In a roller guide, a small gear on the roller cage meshes with one fixed and one moving rack, so that the cage always travels half as far as the carriage. The racks have module 0.5 and a 20 degree pressure angle; their pitch lines lie 4.5 mm on either side of the gear's axis, and their tooth roots 5.125 mm. The gear turns on a plastic pin of 2.8 mm diameter. Along the axis it has 1.3 mm of room, between a plastic seat and a steel rail. It rolls at up to 125 mm/s and carries less than 1 N, just enough to keep the cage from creeping. Grease is sparse and debris unwelcome. The yearly need is 600.

Two pitch lines 9 mm apart and module 0.5 give 18 teeth. That is just above the 17 at which a 20 degree tooth starts to be undercut, so a standard hob cuts a full flank.

The load is tiny, so wear and ease of cutting decide the material. Free-machining brass C360 turns and hobs cleanly and runs on a plastic pin with little grease. The blank is turned, then hobbed.

The tip diameter is 10 mm, which leaves 0.125 mm to the root of each rack. Teeth are thinned by 0.05 mm for backlash, so the gear doesn't bind between two racks at once. It is 1 mm thick, leaving 0.3 mm of axial play in the 1.3 mm space. The 3 mm bore runs on the 2.8 mm pin with 0.1 mm of clearance all round.

The model, in build123d:

```python
"""Pinion."""

from math import acos, cos, degrees, pi, radians, tan
from build123d import *

CUT = Mode.SUBTRACT
MODULE, TEETH, PRESSURE_ANGLE, BACKLASH, PINION_T, PINION_BORE = 0.5, 18, 20, 0.05, 1, 3
PINION_R = MODULE * TEETH / 2

def flank(r, side):
    roll, angle = acos(min(1, PINION_R * cos(radians(PRESSURE_ANGLE)) / r)), radians(PRESSURE_ANGLE)
    half = (pi * MODULE / 2 - BACKLASH) / (2 * PINION_R) + tan(angle) - angle - tan(roll) + roll
    return Vector(r, 0).rotate(Axis.Z, side * degrees(half))

root, tip = PINION_R - 1.25 * MODULE, PINION_R + MODULE
with BuildPart() as pinion:
    with BuildSketch(mode=Mode.PRIVATE) as tooth:
        with BuildLine():
            for side in (-1, 1):
                ThreePointArc(flank(root, side), flank(PINION_R, side), flank(tip, side))
            ThreePointArc(flank(tip, -1), (tip, 0), flank(tip, 1))
            Polyline(flank(root, -1), (root - MODULE, 0), flank(root, 1))
        make_face()
    with BuildSketch():
        Circle(root)
        with PolarLocations(0, TEETH, start_angle=90):
            add(tooth.sketch)
        Circle(PINION_BORE / 2, mode=CUT)
    extrude(amount=PINION_T / 2, both=True)

result = pinion.part
```
